We need a mount for the shoulder motor of a robot arm, 300 a year. It also sets the belt's tension.

Take the joint's axis as datum, x toward the motor, seen from the output side. The mount lies on an aluminium ring with M5 threads at (49, 41), (52, −41), (−42, 35) and (−42, −35).

The motor weighs 2.9 kg. It has a Ø70 pilot and a 7 mm flange with four holes for M5 on Ø90, at 29°, 119°, 209° and 299°. Its centre is nominally at x = 87.6 mm and must move 2 mm each way along x. A Ø27 cable tube passes through at the joint's axis and doesn't shift with the motor.

The belt's edge runs 2 mm from the ring side of the mount, so nothing may stand out there. Belt pull reaches 200 N. Motor heat has to leave through the mount into the ring.

Everything here lies in one plane, so a flat plate is enough. It is laser cut from 8 mm aluminium 6061-T6, which conducts the motor's heat well, and tapped in a jig.

The thickness comes from the motor screws. An M5 × 14 passes the 7 mm flange and finds 7 mm of thread, and its tip ends 1 mm inside the plate, away from the belt.

Four slots, 6 mm wide with 4 mm between their end centres, let the plate slide 2 mm each way on its M5 screws. The hole at the joint's axis is Ø35, so the cable tube keeps 2 mm of air at either end of that travel. The motor's pilot sits in a Ø70.3 hole, through which its shaft passes.

The outline is the shortest one round the holes, with its corners 12 mm from the slots' centres and 9 mm from the motor threads.

CAD program (build123d, mm):

```python
"""J2 motor plate. Lies on the saddle, which is the brief's aluminium ring; its slots set the belt's tension. The origin is on the joint's axis, in the face
that the motor lies on, and z points to the ring. The values for J1, shelf and coupler belong to another plate, and cut nothing here."""

import math
from dataclasses import dataclass
from build123d import *

J1_SEAM = 203.5
PITCH = {3: 0.5, 4: 0.7, 5: 0.8, 6: 1, 7: 1, 12: 1.75}
CLEAR = {3: 3.4, 4: 4.5, 5: 5.5, 6: 6.6, 12: 13.5}


@dataclass(frozen=True)
class Size:
    """A hollow strain wave unit with its crossed-roller bearing, and the torque sensor disc on it."""
    number: int
    ratio: int
    d: float  # flange
    flange: float
    pcd: float  # bolt circle of the flange, and of the disc's rim
    m: int  # all of its screws
    case_screws: int
    out_d: float
    length: float  # to the output face
    out_pcd: float
    out_screws: int
    pilot: float
    pilot_h: float
    back_d: float
    shaft: float
    bore: float
    grams: int
    disc_t: float
    hub_r: float  # where the spokes begin
    spoke: float  # their length
    neck: float  # width of the eight that carry the link
    web: float  # thickness of the four that carry a gauge
    rim_screws: int
    tube: tuple  # guard tube: bore, outside
    rim_pairs: float = 0  # degrees between the two of a pair, where the rim screws stand in pairs


S40 = Size(40, 120, 170, 38, 158, 6, 12, 140, 55, 122, 16, 100, 7, 142, 59, 46, 7700, 18, 66, 8, 1.6, 0.8, 8, (24, 27))


@dataclass(frozen=True)
class Servo:
    """A housed AC servo motor with brake and absolute encoder."""
    watts: int
    frame: float
    length: float
    pilot: float
    pcd: float
    m: int
    flange: float
    shaft: float
    shaft_l: float
    key: tuple  # DIN 6885 A: square, length, depth in the shaft
    encoder_d: float
    grams: int


M600 = Servo(600, 60, 128, 50, 70, 5, 7, 14, 25, (5, 14, 3), 52, 1900)
M750 = Servo(750, 80, 128, 70, 90, 5, 7, 19, 25, (6, 14, 3.5), 60, 2900)


@dataclass(frozen=True)
class Belt:
    """A 5GT belt stage from a servo motor to the reducer's hollow input shaft."""
    motor: Servo
    large: int
    small: int
    length: int
    width: float
    middle: float  # z of the belt
    plate: tuple  # z of the motor's face, thickness
    twist: float  # of the motor on its plate

    @property
    def centres(self):
        b = self.length - BELT_PITCH * (self.large + self.small) / 2
        return (b + math.sqrt(b * b - 2 * (BELT_PITCH * (self.large - self.small) / math.pi) ** 2)) / 4


BELT_PITCH = 5
PLATE_SLOT = 4
SADDLE_TAPS = ((49, 41), (52, -41), (-42, 35), (-42, -35))
SHELF_Y, SHELF_CLAMPS = 60, 50  # the harness's line on the J1 motor plate, and its clamps on each side of the coupler
B1 = Belt(M600, 52, 26, 375, 12, -29, (-45, 8), -90)
B2 = Belt(M750, 52, 26, 375, 12, -29, (-45, 8), -106)


@dataclass(frozen=True)
class Coupler:
    """A block of keyed, latching plugs that parts the harness, so that a belt, a board or a link comes off alone."""
    at: float  # along its link
    size: tuple
    m: int
    ears: float
    amps: int  # of a motor's contacts
    plugs: tuple  # cable, across, up, wide, high
    straight: float = 10  # of a cable behind its plug


SHOULDER_COUPLER = Coupler(80, (36, 36, 25), 4, 46, 13, (("J3", -10, 18, 10, 10), ("J4", 10, 18, 10, 10), ("J5", 0, 6, 10, 10), ("J6", -11, 6, 10, 10), ("encoders", 11, 6, 10, 8), ("sensors", 0, 18, 8, 8)), 7)
BASE_BUNDLE, ARM_BUNDLE, FOREARM_BUNDLE = 20, 16, 10  # the harness, where clips and clamps hold it
CLIP_ARM = {BASE_BUNDLE: 17, ARM_BUNDLE: 15, FOREARM_BUNDLE: 11}  # from its middle to the clip's screw


def polar(r, angle):
    return r * math.cos(math.radians(angle)), r * math.sin(math.radians(angle))


def circle(r, count, start=None):
    """Points of a bolt circle, by default astride the x axis."""
    return [polar(r, (180 / count if start is None else start) + k * 360 / count) for k in range(count)]


def both(rows):
    return [(u, s * v) for u, v in rows for s in (1, -1)]


SINKS = (14, 34, 27, 25, 4, 24)
DOWN = Plane((0, 0, J1_SEAM + SINKS[0]), x_dir=(1, 0, 0), z_dir=(0, 0, -1))
FLIP = Rot(180, 0, 0)


@dataclass(frozen=True, eq=False)
class Holes:
    """Holes that go down from a plane. kind: "clear", "flat", "blind", "reamed", "tapped" (blind) or "through" (tapped through)."""
    plane: Plane
    points: list
    d: float
    depth: float
    kind: str = "clear"

    @property
    def pitch(self):
        return PITCH.get(self.d, 0)

    @property
    def core(self):
        """Diameter of the drill."""
        return round(self.d - {"tapped": self.pitch, "through": self.pitch, "reamed": 0.1 if self.d < 5 else 0.2}.get(self.kind, 0), 2)

    @property
    def drilled(self):
        """Depth of the full diameter of the drill."""
        return self.depth + {"tapped": 3 * self.pitch, "reamed": 1}.get(self.kind, 0)

    def places(self, up=0):
        return [self.plane.location * Pos(*p, up) for p in self.points]


def spun(profile, plane=Plane.XY):
    """A solid of revolution from (radius, z) corners."""
    return plane * Solid.revolve(Face(Wire.make_polygon([(r, 0, z) for r, z in profile])), 360, Axis.Z)


def cut(*solids):
    add(list(solids), mode=Mode.SUBTRACT)


def drill(*groups):
    for h in groups:
        profile = [(0, 0), (h.d / 2, 0), (h.d / 2, -h.depth), (0, -h.depth)]
        if h.kind in ("tapped", "reamed", "blind"):
            r = h.core / 2
            profile[3:] = [*[(r, -h.depth), (r, -h.drilled)] * (h.kind != "blind"), (0, -h.drilled - r * math.tan(math.radians(20)))]
        cut(*(place * spun(profile) for place in h.places()))


SADDLE_TOP = Plane(Pos(0, 0, sum(B2.plate)) * FLIP)
PLATE_HOLES = Holes(SADDLE_TOP, [(x, -y) for x, y in SADDLE_TAPS], 5, 11, "tapped")


def motor_holes(b, at=0):
    return Holes(Plane.XY.offset(b.plate[1]), [(at + x, y) for x, y in circle(b.motor.pcd / 2, 4, 45 + b.twist)], b.motor.m, b.plate[1], "through")


SHELF = Plane((0, SHELF_Y, DOWN.origin.Z - B1.plate[0]))  # the top of the J1 motor plate, in the shoulder
SHELF_BUNDLES = {BASE_BUNDLE: SHOULDER_COUPLER.at - SHELF_CLAMPS, ARM_BUNDLE: SHOULDER_COUPLER.at + SHELF_CLAMPS}
SHOULDER_COUPLER_HOLES = Holes(SHELF, both([(SHOULDER_COUPLER.at, SHOULDER_COUPLER.ears / 2)]), SHOULDER_COUPLER.m, B1.plate[1], "through")
SHELF_HOLES = Holes(Plane.XY.offset(B1.plate[1]), [(x, -SHELF_Y - y) for x, y in (*SHOULDER_COUPLER_HOLES.points, *((x, CLIP_ARM[d]) for d, x in SHELF_BUNDLES.items()))], 4, B1.plate[1], "through")


def plate_holes(b):
    return [motor_holes(b, b.centres), *[SHELF_HOLES] * (b is B1)]


def hull(points):
    """The corners of the outline round some points, counter-clockwise."""
    out = []
    for run in (sorted(points), sorted(points, reverse=True)):
        part = []
        for p in run:
            while len(part) > 1 and (Vector(part[-1]) - Vector(part[-2])).cross(Vector(p) - Vector(part[-2])).Z <= 1e-6:
                part.pop()
            part.append(p)
        out += part[:-1]
    return out


b = B2

taps = [p for h in plate_holes(b) for p in h.points]
with BuildPart() as plate:
    with BuildSketch():
        near, far = ([(x + dx, y + dy) for x, y in points for dx, dy in circle(r, 8)] for points, r in ((SADDLE_TAPS, 12), (taps, 9)))
        Polygon(*hull(near + far), align=None)
        Circle(S40.tube[1] / 2 + PLATE_SLOT, mode=Mode.SUBTRACT)
        with Locations((b.centres, 0)):
            Circle(b.motor.pilot / 2 + 0.15, mode=Mode.SUBTRACT)
        with Locations(*SADDLE_TAPS):
            SlotCenterToCenter(PLATE_SLOT, CLEAR[PLATE_HOLES.d] + 0.5, mode=Mode.SUBTRACT)
    extrude(amount=b.plate[1])
    drill(*plate_holes(b))

result = plate.part
```
